This part closes a servo's gearbox, holds the upper shaft ends and hangs the servo in its bay. Datum: joint face z = 0, centre of the 40.5 x 20 mm body, output towards +x.

- Bearing 6 x 13 x 3.5 at x = 10.15, top face z = 15.35: 415 N. Its 6 mm shaft leaves upwards through a 0.6 mm cord ring.
- Flanged bushes, 4.5 x 1.9, at x = −1.35 and −10.8, seats at z = 12.15.
- Clear the output gear, 17.1 across, to z = 8.8, and gears 15.1 across on both bush axes, to z = 11.75.
- Stop the shaft's lug (6.2 wide, 7.75 reach, z = 8.8 to 11.55) at ±90° from +x, against 3.5 N m.
- Middle case: eight-sided spigot, 17.74 wide, 1 high, with a 0.6 mm cord ring round it. M2 screws rise at 36.1 x 15.6; two more drop at (2.85, ±7.6), each with a ring of threadlocker under its head to seal its hole.
- Bay: 4.5 mm grommets at 49.5 x 10, underside z = 5.8.
- Rain; 1,500 a year.

Bearing seat, bush seats and register all open downwards, so one clamping can cut them together. That decides for milling from 6061-T6 bar, inside first. A casting would need the same cuts.

The gear room has a radius of 8.8 mm and leaves 1.2 mm of side wall. Above it the lug turns in a half-round room, whose wall lies 3.1 mm behind the axis. The bearing's bore cuts the middle of that wall away, so the lug meets it over about 1 x 2.45 mm, on a lever of 6.6 mm. At stall that is 530 N and about 210 MPa, below the alloy's 275 MPa but close enough to need a test.

The bearing seat is 12.99 mm for a light press, and is relieved above so that only the outer ring bears. The two upper screws' heads seat on a plain ledge. Mounting tabs are 2.3 mm thick, and their holes open to the ends through 3 mm slots.

The model, in build123d:

```python
"""Top case."""

import math
from build123d import *

LENGTH, WIDTH, CORNER_R = 40.5, 20, 1.2
SEAM_Z = 22.5
STEP_Z = 34
LEDGE_Z = 37
ROOF_Z = 38
BOSS_Z = 39
OUTPUT_X = LENGTH / 2 - 10.1
SLOPE = 30  # of every bevel on the top case, from upright
RUN = math.tan(math.radians(SLOPE))
ROOF_BEVEL, STEP_BEVEL = 1.9, 0.9  # their heights
TAB_Z, TAB_T, TAB_SPAN, TAB_W, TAB_R = 28.3, 2.3, 54.5, 19.5, 1
MOUNT_PITCH, MOUNT_D, MOUNT_SLOT = (49.5, 10), 4.5, 3  # standard servo bay; the holes take rubber grommets
BOSS_R, ARC_R, COLLAR_R, ARC_H = 6.9, 5.5, 4.4, 0.3  # four raised arcs and a collar on the boss
ARC_GAP, GAP_FLARE = 1.3, 18  # between the arcs, at the rim; it opens inward
BOSS_FOOT_R = BOSS_R + (BOSS_Z - LEDGE_Z) * RUN
PANEL_X, PANEL_LEAN = -9.5, 18  # label and triangles are point-symmetric about this place
LABEL_L = 13.2
LABEL_W = 10
LABEL_R = 0.6
LABEL_DEPTH = 0.3
TRIANGLE_BACK, TRIANGLE_SIDE, TRIANGLE_L, TRIANGLE_R, TRIANGLE_DEPTH = 6.9, 6.3, 19, 1.1, 0.4
SLIT_L, SLIT_H, SLIT_DEPTH = 27.4, 0.3, 0.15  # in the upper joint, on both sides; it stops short of the seal
RELIEF_H = 1
TOP_SCREW_AT = (OUTPUT_X - 7.3, 7.6)
M2, M2_PITCH, M2_CLEAR = 2, 0.4, 2.2
CASE_SCREW_L = 25
CASE_SCREW_PITCH = (36.1, 15.6)
TAP_PAST, DRILL_PAST = 0.8, 0.8  # thread beyond a screw's tip, and core hole beyond the thread
STAGES = ((0.3, 9, 49), (0.3, 15, 48), (0.4, 11, 36), (0.5, 13, 33))
SHIFT, WHEEL_SHIFTS = 0.4, (-0.4, -0.4, -0.275, -0.4)  # pinions are shifted out, wheels in; the two middle stages span the same axes
CENTRES = [module * ((pinion + wheel) / 2 + SHIFT + shift) for (module, pinion, wheel), shift in zip(STAGES, WHEEL_SHIFTS)]
CENTRE_X = OUTPUT_X - CENTRES[3]
REAR_X = CENTRE_X - CENTRES[1]
PRESS = 0.01
STACK_PLAY = 0.1
LEAD_IN = 0.3
DECK_Z = 23.5
GEAR_ROOM_Z, TRAIN_ROOM_Z = 31.6, 34.65  # ceilings in the top case
SOCKET_HALF = 8.9
REBATE_HALF = 9.6
REBATE_H = 0.45
OCTAGON_CORE = 6.5  # its corners are rounded about a core this half wide
GEAR_ROOM_R, TRAIN_ROOM_R, SCREW_ROOM_R = 8.8, 8.2, 2.2
BUSH_D = 4.5
BUSH_SEAT_L, REAM_STOCK, REAMER_ROOM = 2, 0.2, 0.5  # blind seats
UPPER_BEARING = (6, 13, 3.5)
UPPER_BEARING_Z = 34.35
RELIEF_D = 11.5
UPPER_RELIEF = 0.1
SHAFT_HOLE_D = 6.3
GLAND_D = 7
GLAND_H = 0.75
STOP_W = 6.2
STOP_ROOM_FILLET = 1.5
BASE = (Align.CENTER, Align.CENTER, Align.MIN)
HANG = (Align.CENTER, Align.CENTER, Align.MAX)


def four(pitch):
    return [(i * pitch[0] / 2, j * pitch[1] / 2) for i, j in ((1, 1), (-1, 1), (-1, -1), (1, -1))]


def pair(x, y):
    return [(x, y), (x, -y)]


def levels(base):
    """Level planes by their height in the servo, for a piece whose origin lies at the height base."""
    return lambda z: Plane.XY.offset(z - base)


CASE_SCREWS, TOP_SCREWS = four(CASE_SCREW_PITCH), pair(*TOP_SCREW_AT)
PIN_AXES = [(CENTRE_X, 0), (REAR_X, 0)]
CASE_THREAD_L = RELIEF_H + CASE_SCREW_L + TAP_PAST - SEAM_Z
UPPER_SEAT_D = UPPER_BEARING[1] - PRESS
GLAND_Z = UPPER_BEARING_Z + UPPER_BEARING[2]


def case_outline(inset=0):
    with BuildSketch() as outline:
        RectangleRounded(LENGTH - 2 * inset, WIDTH - 2 * inset, CORNER_R - inset)
    return outline.sketch


def octagon(half):
    """The register of the case joints; it passes inside the four corner screws."""
    with BuildSketch() as outline:
        Rectangle(2 * (OUTPUT_X + half), 2 * half)
        chamfer(outline.vertices(), half * (2 - math.sqrt(2)))
        fillet(outline.vertices(), half - OCTAGON_CORE)
    return outline.sketch


def crest_outline(inset=0):
    """The top case above the corner steps: square at the motor end, round about the output."""
    with BuildSketch() as outline:
        with Locations((inset - LENGTH / 2, 0)):
            Rectangle(LENGTH / 2 + OUTPUT_X - inset, WIDTH - 2 * inset, align=(Align.MIN, Align.CENTER))
        fillet(outline.vertices().group_by(Axis.X)[0], CORNER_R - inset)
        with Locations((OUTPUT_X, 0)):
            Circle(WIDTH / 2 - inset)
    return outline.sketch


def roof_outline():
    """The foot of the roof on the ledge: it sweeps round both top screws into the boss."""
    inset = (LEDGE_Z - ROOF_Z + ROOF_BEVEL) * RUN
    screw, axis = Vector(TOP_SCREW_AT), Vector(OUTPUT_X, 0)
    scallop_r = (screw - axis).length - BOSS_FOOT_R
    blend = axis + (screw - axis).normalized() * BOSS_FOOT_R
    back, side = inset - LENGTH / 2, WIDTH / 2 - inset
    with BuildSketch() as outline:
        with BuildLine():
            scallop = RadiusArc(blend, screw - (scallop_r, 0), scallop_r)
            Polyline(scallop @ 1, (screw.X - scallop_r, side), (back, side))
            mirror(about=Plane.XZ)
            Line((back, side), (back, -side))
            ThreePointArc(blend, axis + (BOSS_FOOT_R, 0), (blend.X, -blend.Y))
        make_face()
        fillet(outline.vertices().group_by(Axis.X)[0], CORNER_R - inset)
    return outline.sketch


def tab_outline():
    with BuildSketch() as outline:
        RectangleRounded(TAB_SPAN, TAB_W, TAB_R)
        with Locations(four(MOUNT_PITCH)):
            Circle(MOUNT_D / 2, mode=Mode.SUBTRACT)
        with Locations(four((TAB_SPAN, MOUNT_PITCH[1]))):
            Rectangle(TAB_SPAN - MOUNT_PITCH[0], MOUNT_SLOT, mode=Mode.SUBTRACT)
    return outline.sketch


def boss_recess():
    """The ring between collar and arcs, and the four gaps between the arcs."""
    flare = math.tan(math.radians(GAP_FLARE))
    gap = [(r, ARC_GAP / 2 + (BOSS_R - r) * flare) for r in (COLLAR_R, BOSS_R + ARC_H)]
    with BuildSketch() as outline:
        with Locations((OUTPUT_X, 0)):
            Circle(ARC_R)
            with PolarLocations(0, 4):
                Polygon(*[(x, -y) for x, y in gap], *gap[::-1], align=None)
            Circle(COLLAR_R, mode=Mode.SUBTRACT)
    return outline.sketch


def label_outline(inset=0):
    lean = math.radians(PANEL_LEAN)
    x, y = LABEL_L / 2 - inset, LABEL_W / 2 - inset / math.cos(lean)
    with BuildSketch() as outline:
        Polygon(*[(u, v - u * math.tan(lean)) for u, v in four((2 * x, 2 * y))], align=None)
        fillet(outline.vertices(), LABEL_R - inset)
    return outline.sketch


def triangle_outlines():
    """The two recesses beside the label; they run out through the side bevels."""
    edge = [(x, -TRIANGLE_SIDE - x * math.tan(math.radians(PANEL_LEAN))) for x in (-TRIANGLE_BACK, TRIANGLE_L - TRIANGLE_BACK)]
    with BuildSketch() as one:
        Polygon(edge[0], *[(x, -WIDTH * 0.6) for x, _ in edge], edge[1], align=None)
        fillet(one.vertices().sort_by(Axis.Y)[-1], TRIANGLE_R)
    with BuildSketch() as outlines:
        with Locations((PANEL_X, 0)):
            with PolarLocations(0, 2):
                add(one.sketch)
    return outlines.sketch


def triangle_recesses():
    with BuildPart() as recesses:
        extrude(triangle_outlines(), TRIANGLE_DEPTH, taper=SLOPE)
        mirror(about=Plane.XY, mode=Mode.REPLACE)
    return recesses.part


def train_room():
    """Room for the compound gears, with a bay for each top screw."""
    with BuildSketch() as outline:
        with Locations(((REAR_X + CENTRE_X) / 2, 0)):
            SlotCenterToCenter(CENTRE_X - REAR_X, 2 * TRAIN_ROOM_R)
        with Locations((TOP_SCREW_AT[0], 0)):
            SlotOverall(2 * GEAR_ROOM_R, 2 * SCREW_ROOM_R, rotation=90)
    return outline.sketch


def stop_room():
    """The lug's flanks meet its straight wall a quarter turn either side of neutral."""
    with BuildSketch() as outline:
        with Locations((OUTPUT_X, 0)):
            Circle(GEAR_ROOM_R)
        with Locations((OUTPUT_X - STOP_W / 2, 0)):
            Rectangle(WIDTH, WIDTH, align=(Align.MAX, Align.CENTER), mode=Mode.SUBTRACT)
        fillet(outline.vertices().group_by(Axis.X)[0], STOP_ROOM_FILLET)
    return outline.sketch


def bore(plane, places, d, depth):
    """Flat-bottomed holes in the piece under construction, upward from the plane (downward if depth is negative)."""
    with BuildSketch(plane) as circles:
        with Locations(places):
            Circle(d / 2)
    extrude(circles.sketch, depth, mode=Mode.SUBTRACT)


def lead_in(plane, places, d, size):
    """Chamfers the mouths of holes in the piece under construction, which run upward from the plane (downward if size is negative)."""
    radii = (d / 2 + abs(size), d / 2 - abs(size))
    with Locations(plane), Locations(places):
        Cone(*(radii if size > 0 else radii[::-1]), 2 * abs(size), align=BASE if size > 0 else HANG, mode=Mode.SUBTRACT)


def blind_seat(plane, places, d, depth):
    """Reamed seats (H7) in the piece under construction, with a lead-in and room for the reamer's nose."""
    way = math.copysign(1, depth)
    bore(plane, places, d, depth)
    bore(plane, places, d - REAM_STOCK, depth + way * REAMER_ROOM)
    lead_in(plane, places, d, way * LEAD_IN)


at, axis = levels(SEAM_Z), [(OUTPUT_X, 0)]
with BuildPart() as top:
    extrude(case_outline(), STEP_Z - STEP_BEVEL - SEAM_Z)
    extrude(at(STEP_Z - STEP_BEVEL) * case_outline(), STEP_BEVEL, taper=SLOPE)
    extrude(at(TAB_Z) * crest_outline(), ROOF_Z - ROOF_BEVEL - TAB_Z)
    extrude(at(ROOF_Z - ROOF_BEVEL) * crest_outline(), LEDGE_Z - ROOF_Z + ROOF_BEVEL, taper=SLOPE)
    extrude(at(LEDGE_Z) * roof_outline(), ROOF_Z - LEDGE_Z, dir=(0, 0, 1), taper=SLOPE)
    extrude(at(TAB_Z) * tab_outline(), TAB_T)
    # Boss, with its arcs and collar
    with Locations((OUTPUT_X, 0, LEDGE_Z - SEAM_Z)):
        Cone(BOSS_FOOT_R, BOSS_R, BOSS_Z - LEDGE_Z, align=BASE)
    extrude(at(BOSS_Z) * boss_recess(), -ARC_H, mode=Mode.SUBTRACT)
    # Recesses in the roof
    extrude(at(ROOF_Z) * Pos(PANEL_X, 0) * label_outline(), -LABEL_DEPTH, mode=Mode.SUBTRACT)
    add(at(ROOF_Z).location * triangle_recesses(), mode=Mode.SUBTRACT)
    # The joint: slits, seal rebate and the deck's register
    with GridLocations(0, WIDTH, 1, 2):
        Box(SLIT_L, 2 * SLIT_DEPTH, SLIT_H, align=BASE, mode=Mode.SUBTRACT)
    extrude(octagon(REBATE_HALF), REBATE_H, mode=Mode.SUBTRACT)
    extrude(octagon(SOCKET_HALF), DECK_Z + STACK_PLAY - SEAM_Z, mode=Mode.SUBTRACT)
    # Gear rooms, and the room of the output's stop
    extrude(train_room(), TRAIN_ROOM_Z - SEAM_Z, mode=Mode.SUBTRACT)
    bore(Plane.XY, axis, 2 * GEAR_ROOM_R, GEAR_ROOM_Z - SEAM_Z)
    extrude(stop_room(), TRAIN_ROOM_Z - SEAM_Z, mode=Mode.SUBTRACT)
    # Bearing seat, seal gland and shaft hole
    bore(Plane.XY, axis, UPPER_SEAT_D, GLAND_Z - SEAM_Z)
    bore(Plane.XY, axis, UPPER_SEAT_D + 2 * LEAD_IN, TRAIN_ROOM_Z - SEAM_Z)
    lead_in(at(TRAIN_ROOM_Z), axis, UPPER_SEAT_D, LEAD_IN)
    bore(at(GLAND_Z), axis, RELIEF_D, UPPER_RELIEF)
    bore(at(GLAND_Z), axis, GLAND_D, GLAND_H)
    bore(at(GLAND_Z), axis, SHAFT_HOLE_D, BOSS_Z - GLAND_Z)
    # Bush seats
    blind_seat(at(TRAIN_ROOM_Z), PIN_AXES, BUSH_D, BUSH_SEAT_L)
    # Screw holes; the top screws' heads seat on the plain ledge
    bore(at(LEDGE_Z), TOP_SCREWS, M2_CLEAR, TRAIN_ROOM_Z - LEDGE_Z)
    bore(Plane.XY, CASE_SCREWS, M2, CASE_THREAD_L)
    bore(Plane.XY, CASE_SCREWS, M2 - M2_PITCH, CASE_THREAD_L + DRILL_PAST)

result = top.part
```
